Please design the fixed shaft that carries the two intermediate gears of a toy-sized robot, one at each end. Positions are from its middle, the same both ways.

- From 9.3 to 29.7 mm a bracket clamps it on a circuit board, in a groove for 2.5 mm round bar.
- The board's edge, at 33.6 mm, keeps the gear from moving inward. A loose washer between them, 0.5 mm thick, starts at 33.7 mm.
- The gear, with a 2.6 mm bore, fills 34.3 to 39.7 mm. It must be kept on from 39.8 mm outward and still come off for repair.
- A turning tyre comes as close as 41.9 mm.

The gear turns at up to 720 rpm. With the motor stalled, tooth forces reach about 8 N at 37.5 mm. The shaft is pushed in from one side after the brackets are set. Dry rooms, 3,000 a year.

Pushing the shaft in from one side rules out any shoulder, so it is a plain 2.5 mm bar. The worst moment is 8 N × 7.8 mm = 62 N mm at the bracket's edge, which gives 41 MPa. Stainless 303 takes that easily and turns well. It also needs no plating, which would change the running diameter.

The bar is bought ground, so the lathe only faces, chamfers and grooves the ends. Each groove is 1.9 mm in diameter and 0.55 mm wide, for a standard 0.5 mm E-clip that snaps off for repair. It starts at 39.8 mm. It lies outboard of the gear, where there is no bending, so its smaller section does not matter.

One millimetre of shaft beyond the groove backs the clip. That makes 82.7 mm in all and leaves about 0.5 mm to the tyre. The 0.3 mm end chamfers help the shaft into the brackets and gears.

The model, in CadQuery:

```python
"""Cross shaft."""

import cadquery as cq

SIDES = (1, -1)  # left, right
GEAR_W = 1.5
SMALL_W = 3.9
CROSS_D = 2.5
CROSS_END = 1  # beyond the clip
CROSS_CHAMFER = 0.3
CLIP_GROOVE_D = 1.9  # DIN 6799 1.9
CLIP_GROOVE_W = 0.55
WASHER_T = 0.5
BOARD_HALF = 33.6
WASHER_X = BOARD_HALF + 0.1
COMPOUND_X = WASHER_X + WASHER_T + 0.1
CLIP_X = COMPOUND_X + GEAR_W + SMALL_W + 0.1
CROSS_L = 2 * (CLIP_X + CLIP_GROOVE_W + CROSS_END)

shaft = cq.Workplane("XY").cylinder(CROSS_L, CROSS_D / 2).edges("%CIRCLE").chamfer(CROSS_CHAMFER)
for s in SIDES:
    groove = (
        cq.Workplane("XY", origin=(0, 0, s * (CLIP_X + CLIP_GROOVE_W / 2)))
        .circle(CROSS_D)
        .circle(CLIP_GROOVE_D / 2)
        .extrude(CLIP_GROOVE_W / 2, both=True)
    )
    shaft = shaft.cut(groove)

result = shaft
```
